A toothed belt drives the input shaft of a robot's wrist reducer, and this is the wheel on that shaft. Heights are from the flat web of the reducer's cover. A fixed bearing boss, 32 mm across, stands 13 mm high round the shaft. Above it the shaft ends in a head of 46 mm diameter, from 14 to 16.5 mm, with four clearance holes for M3 on a 39.5 mm circle. The 9 mm wide HTD 5M belt runs from 1.5 to 10.5 mm. The other wheel has 32 teeth and guides the belt on its inner side; the ratio is 1:1. An outer cover limits the height to 22 mm. Peak torque is 1.7 N m, top speed 4,800 rpm. We build 900 robots yearly.

The belt runs level with the bearing boss, so the wheel has to be a cup that reaches down over it. Belt pull then passes almost straight into the bearing and hardly tips the shaft.

A 1:1 ratio asks for 32 teeth. Their outside diameter is 49.79 mm, and the grooves leave about 45 mm at the root. A 34 mm bore clears the boss by 1 mm. In the ring between, M3 threads on the 39.5 mm circle have a little over 1 mm of metal on each side. That is thin, so I use 7075-T6 aluminium. The load is small: 1.7 N m is 67 N at the belt.

The toothed part is 10 mm wide. A single 56 mm flange guides the belt's outer side, as the other wheel guides the inner. A recess 2.5 mm deep centres the wheel on the shaft's head. The blank is turned, then grooved and tapped. The flange bars a hob, so a 2 mm end mill cuts the grooves from the open end, parallel to the axis. Plain slots with sharp edges would wear the belt, so the grooves have the HTD 5M form: a round bottom of 1.6 mm radius, 2.2 mm deep, and edges rounded to 0.4 mm. A belt tooth is about 3 mm wide and 2.1 mm high, which leaves it about 0.1 mm of room on each side and below.

The model, in build123d:

```python
"""Tilt pulley. The flat web of the reducer's cover, from which the brief gives heights, is at z = 22."""

import math
from typing import NamedTuple
from build123d import *

THREAD = {3: (0.5, 3.4, 5.5, 2.5, 6.5), 4: (0.7, 4.5, 7, 3, 8), 5: (0.8, 5.5, 8.5, 4, 9.5), 6: (1, 6.6, 10, 5, 11), 8: (1.25, 9, 13, 6, 14),
          10: (1.5, 11, 16, 8, 17.5), 12: (1.75, 13.5, 18, 10, 20), 16: (2, 18, 24, 14, 34)}  # pitch, clearance hole, head, key, counterbore


def sign(way):
    return 1 if way[0] == "+" else -1


def point(axis, level, at=(0, 0)):
    """The point at a level along an axis; at gives the other two coordinates in order."""
    k = "XYZ".index(axis)
    return Vector(*at[:k], level, *at[k:])


def polar(r, angle, at=(0, 0)):
    return at[0] + r * math.cos(math.radians(angle)), at[1] + r * math.sin(math.radians(angle))


def ring(circle, count, start=0, at=(0, 0)):
    return [polar(circle / 2, start + 360 * k / count, at) for k in range(count)]


class Screws(NamedTuple):
    """Like screws with their heads toward way: the thread starts at level face, the heads bear at level seat."""
    d: int
    length: int
    way: str
    face: float
    seat: float
    spots: list
    kind: str = "ISO4762"
    through: float = 0  # thickness of a wall that is tapped right through
    more: float = 0  # thread beyond what the screw needs, where some of the holes run out

    @property
    def tap_depth(self):
        return self.through or math.ceil(self.length - sign(self.way) * (self.seat - self.face) + 2 * THREAD[self.d][0]) + self.more

    @property
    def drill_depth(self):
        return self.through or math.ceil(self.tap_depth + 2 * THREAD[self.d][0])


class Reducer(NamedTuple):
    """Steps (diameter, from, to): case and output along the link's axis, the input from the motor's face toward way."""
    way: str
    motor_face: float
    at: tuple
    case: list  # pilot, flange, body
    output: list  # carrier, main bearing, flexspline
    input: list  # hub, bearing, spigot
    bore: float = 0
    cup: tuple = ()  # inside of a flexspline into which the wave generator is put on its shaft


FOREARM_L = 805
WRIST_C = (FOREARM_L, 0)
FIT = 0.04
LEAD_IN = 0.5
J5 = Reducer("+Y", 70, WRIST_C, [(86, 41.5, 76), (107, 76, 86), (67 - FIT, 86, 88)], [(73, 40, 60), (78, 46, 56), (63, 60, 86)],
             [(26, 2, 18), (61, 6.5, 15.5), (14, 18, 20)], cup=(61.1, 56, 88))  # mating sizes of CSF-25-80-2UH
END_GAP = 0.5
PULLEY_TEETH, PULLEY_D, PULLEY_FLANGE, GROOVE_D, GROOVE_DEPTH, GROOVE_EDGE = 32, 49.79, 56, 3.2, 2.2, 0.4  # HTD 5M
TILT_PULLEY_BORE = 34
TILT_PULLEY_Z = (38.5, 33, 23)
INPUT_BEARING = (10, 15, 26, 12)
INPUT_BEARING_Z = J5.input[2][2]
CLIP_Z = INPUT_BEARING_Z + INPUT_BEARING[3]
INPUT_SHAFT = [(INPUT_BEARING[0], J5.input[0][1] + END_GAP, CLIP_Z), (14, CLIP_Z, 36), (46, 36, TILT_PULLEY_Z[0])]  # journal, shoulder, head
TILT_PULLEY_SCREWS = Screws(3, 8, "+Z", *INPUT_SHAFT[2][1:], ring(39.5, 4))


def plane(axis, level):
    """The sketch plane square to an axis; its u and v are the other two axes in order."""
    return {"X": Plane.YZ.offset(level), "Y": Plane.XZ.offset(-level), "Z": Plane.XY.offset(level)}[axis]


def turned(axis, profile, at=(0, 0)):
    """A closed profile (radius, level) revolved about an axis."""
    face = Face(Wire.make_polygon([point(axis, level, (at[0] + r, at[1])) for r, level in profile]))
    return Solid.revolve(face, 360, Axis(point(axis, 0, at), point(axis, 1)))


def disc(axis, d, a, b, at=(0, 0), draft=0):
    return turned(axis, [(0, a), (d / 2, a), (d / 2 - abs(b - a) * math.tan(math.radians(draft)), b), (0, b)], at)


def cut(*solids):
    """Takes solids, or lists of them, out of the part that is being built."""
    for item in solids:
        add(item, mode=Mode.SUBTRACT)


def seat(axis, d, mouth, floor, at=(0, 0)):
    """A bore with a lead-in at its mouth."""
    inward = math.copysign(LEAD_IN, floor - mouth)
    return turned(axis, [(0, mouth - inward), (d / 2 + 2 * LEAD_IN, mouth - inward), (d / 2, mouth + inward), (d / 2, floor), (0, floor)], at)


def tapped(screws):
    """The threads of a set of screws, with the drilled depth under them."""
    axis, down, r = screws.way[1], -sign(screws.way), screws.d / 2
    top, thread, floor, core = screws.face - down * 0.01, screws.face + down * screws.tap_depth, screws.face + down * screws.drill_depth, r - THREAD[screws.d][0] / 2
    steps = [(r, thread + down * 0.01), (0, thread + down * 0.01)] if screws.through else [(r, thread), (core, thread), (core, floor), (0, floor + down * 0.6 * core)]
    return [turned(axis, [(0, top), (r, top), *steps], at) for at in screws.spots]


def pulley_rim(flange, start, end):
    """HTD 5M teeth, their edges rounded to spare the belt, with a flange on one side; the two pulleys face opposite ways."""
    with BuildPart() as rim:
        with BuildSketch(plane("Z", start)) as teeth:
            Circle(PULLEY_D / 2)
            with PolarLocations(PULLEY_D / 2, PULLEY_TEETH):
                SlotOverall(2 * GROOVE_DEPTH, GROOVE_D, mode=Mode.SUBTRACT)
            fillet(teeth.vertices().group_by(SortBy.DISTANCE, tol_digits=3)[-1], GROOVE_EDGE)
        extrude(amount=end - start)
        add(disc("Z", PULLEY_FLANGE, flange, start))
    return rim.part


flange, _, end = TILT_PULLEY_Z
with BuildPart() as pulley:
    add(pulley_rim(*TILT_PULLEY_Z))
    cut(disc("Z", TILT_PULLEY_BORE, end, flange), seat("Z", INPUT_SHAFT[2][0], flange, TILT_PULLEY_SCREWS.face), tapped(TILT_PULLEY_SCREWS))

result = pulley.part
```
